- Stops a flight cell from rattling between a quadcopter's circuit board and its battery door.
- Datum: centre of the cell's flat top; mm.
- Cell: 5.6 g, soft pouch, top 20 x 22 with rounded edges, flat over 16.4 x 21. It is changed often and slid in from below.
- Gap between cell and board: 1.0 nominal. It varies with the cell's thickness, which also grows as the cell ages.
- The board's underside is flat here, but a soldered joint stands out at (6.8, -12.7).
- It has to stay in the craft when the cell is taken out.
- 100,000 a year.

A gap that changes from cell to cell calls for something soft, and foam cannot dent the pouch.

The pad is 1.5 mm thick in a 1.0 mm gap. Squeezed by a third, it holds the cell down on the door and still has travel left for one that is thicker or has swollen.

It measures 15 x 16 mm, so it bears only on the flat of the cell's top and stays well clear of the soldered joint. The corners are rounded to 1 mm, so they do not peel when a cell slides past. Self-adhesive foam, cut on a steel-rule die, sticks to the board and stays there at each change.

The model, in build123d:

```python
"""Cell pad."""

from build123d import *

PAD_SIZE = (15, 16, 1.5)
FOAM_R = 1
size = PAD_SIZE
window = None

with BuildPart() as pad:
    with BuildSketch():
        RectangleRounded(size[0], size[1], FOAM_R)
        if window:
            RectangleRounded(*window, FOAM_R / 2, mode=Mode.SUBTRACT)
    extrude(amount=size[2])

result = pad.part
```
